- Back plate of a miniature gear movement. It holds the rear ends of two gear shafts and is screwed to a solid base.
- Datum: the pointer shaft's axis, with x toward the second shaft.
- Shafts: 0.87 mm pivots, 1.3 mm long, at (0, 0) and (9.45, 0). Their ends must not touch the base.
- Two pillars: 2.02 mm press tenons at (0, ±7.2).
- Two M1.6 screws at (4.2, -6.5) and (-4.2, 6.5).
- A 0.8 mm wire arm passes through and swings. Its axis moves between (6.25, 0.55) and (6.68, -0.64), and adjustment shifts it up to 0.4 mm either way along a line 20° from x.
- Surrounding bore: 23 mm.
- Dry running; shaft loads well below 1 N.

The gears only mesh well if the two pivot holes sit exactly 9.45 mm apart. I laser-cut the disc from 304 sheet, then drill and ream the pivot and pillar holes in one set-up, located on two 2.2 mm tooling holes.

The disc is 22 mm across, leaving 0.5 mm all round in the bore and 1.1 mm of metal outside the second pivot. At 1.5 mm thick, it keeps the 1.3 mm pivots 0.2 mm short of the base.

Pivot holes are 0.9 mm, for 0.03 mm of play. Pillar holes are 2.0 mm, so the tenons press in with 0.02 mm of interference. The screw holes are 1.8 mm.

The arm gets a round 3.4 mm opening at (6.4, -0.3). It clears the wire by more than 0.25 mm through its swing, even at the ends of the adjustment.

CAD program (FreeCAD, mm):

```python
"""Rear plate."""

import FreeCAD as App
import Part
from FreeCAD import Vector

MODULE = 0.3
PINION_TEETH = 9
SECTOR_TEETH = 54
CENTRES = MODULE * (PINION_TEETH + SECTOR_TEETH) / 2
PLATE_D, PLATE_T = 22, 1.5
PIVOT_D = 0.9
PIVOTS = [(0, 0), (CENTRES, 0)]
GATE_D, GATE_AT, TOOLING_D, TOOLING = 3.4, (6.4, -0.3), 2.2, [(-7.9, 3.4), (-7.9, -3.4)]
PILLAR_Y = 7.2
TENON_D = 2
PILLARS = [(0, PILLAR_Y), (0, -PILLAR_Y)]
SCREW_HOLE = 1.8
MOUNTS = [(4.2, -6.5), (-4.2, 6.5)]
REAR_CUTS = [(GATE_D, [GATE_AT]), (SCREW_HOLE, MOUNTS)]

holes = []
for d, places in [(TOOLING_D, TOOLING), *REAR_CUTS, (PIVOT_D, PIVOTS), (TENON_D, PILLARS)]:
    for x, y in places:
        holes.append(Part.makeCylinder(d / 2, PLATE_T + 2, Vector(x, y, -1)))

plate = Part.makeCylinder(PLATE_D / 2, PLATE_T).cut(holes)

result = plate
Part.show(result)
```
